Three busbars, one per phase, join an incomer cubicle to six narrower cubicles in a 10 kV row at up to 1,250 A; 120 bars are needed a year. From the incomer's middle, the others' middles lie at 937.5 mm and then every 750 mm up to 4,687.5 mm; each phase connects by an M12 screw, 275 mm to the left of, at, or 275 mm to the right of the incomer's middle, but at only 210 mm in the other cubicles. The bars lie flat in combs with slots 10.6 mm high, up to 905 mm apart, a fault loads them with 2.3 N/mm across the flat, and earthed sheets at -562.5 and 5,062.5 mm must stay 125 mm away. So must the earthed sheets between the cubicles, which the bars pass through windows; the windows' front edge lies 95 mm from the bars.

Three different bars would be easy to mix up, so I look for one that serves every phase. If each is shifted by its phase's 210 mm, all the narrow cubicles line up, and only the incomer differs, by 275 - 210 = 65 mm. Three holes there, at -65, 0 and 65 mm, solve it.

The bar is copper, 60 x 10 mm, which fits the combs and carries 1,250 A at 2.1 A/mm². One of the three ends just past the incomer's comb and can turn there, so over the longest span a fault bends it with up to 2.3 x 905²/8 = 235 N m, or about 235 MPa, so hard-drawn bar is needed.

It is sawn to 4,792.5 mm, 20 mm beyond the outer holes. In its outermost position it still ends about 143 mm from the nearer sheet. Nine holes of 13.5 mm clear the M12 screws. Epoxy coats it between the joints, but the combs' slots leave room for only 0.3 mm a side, too thin to make up for a short air gap. At each window between the cubicles the bar is 95 mm from the front edge, 30 mm short of the 125 mm. So I wrap it there in heat-shrink busbar tape, of a kind that its maker allows at 95 mm or less from earth at 12 kV. The tape reaches 100 mm to both sides of each sheet; beyond it, the bar is √(100² + 95²) = 138 mm from the window's edge.

In the row the bars can be reached only from above, up to 1 m down, so the tape is shrunk on before the bar goes in. The middle of each tape lies 165, 375 or 585 mm from a narrow cubicle's hole, toward the incomer, for the left, middle or right phase. The bar is therefore stocked untaped, and marked with its phase when it is taped. Tape doesn't pass through the combs' slots, but these are open at the back: the bar is threaded through the windows behind the combs, then laid in. Before it is screwed down, each sheet must stand at the middle of a tape.

The part in CadQuery (millimetres):

```python
"""First busbar; x runs from the row's end, so the incomer's middle is at x = 562.5."""

import cadquery as cq

CLEAR = {5: 5.5, 6: 6.6, 8: 9, 10: 11, 12: 13.5, 16: 17.5}  # clearance holes by screw size
PHASES, WIDE_PITCH = (-1, 0, 1), 275
BAY = 750
WIDE_BAY = 1125
FILLER = 375
POLE_PITCH = {BAY: 210, WIDE_BAY: WIDE_PITCH}
LONG_ROW_X = [WIDE_BAY / 2, *[WIDE_BAY + (i + 0.5) * BAY for i in range(7)], 1.5 * WIDE_BAY + 7 * BAY + FILLER]
BAR_T = 10
BUS_W = 60
BAR_END = 20

spots = LONG_ROW_X[:-2]

shift = WIDE_PITCH - POLE_PITCH[BAY]
holes = [x + p * shift for x in spots for p in (PHASES if x in (LONG_ROW_X[0], LONG_ROW_X[-1]) else [0])]
x0, x1 = min(holes) - BAR_END, max(holes) + BAR_END

# The tape at the windows isn't drawn: its place on the bar depends on the phase
result = (
    cq.Workplane("XY", origin=(x0, 0, 0))
    .box(x1 - x0, BUS_W, BAR_T, centered=(False, True, True))
    .faces(">Z")
    .workplane(origin=(0, 0, 0))
    .pushPoints([(x, 0) for x in holes])
    .hole(CLEAR[12])
)
```
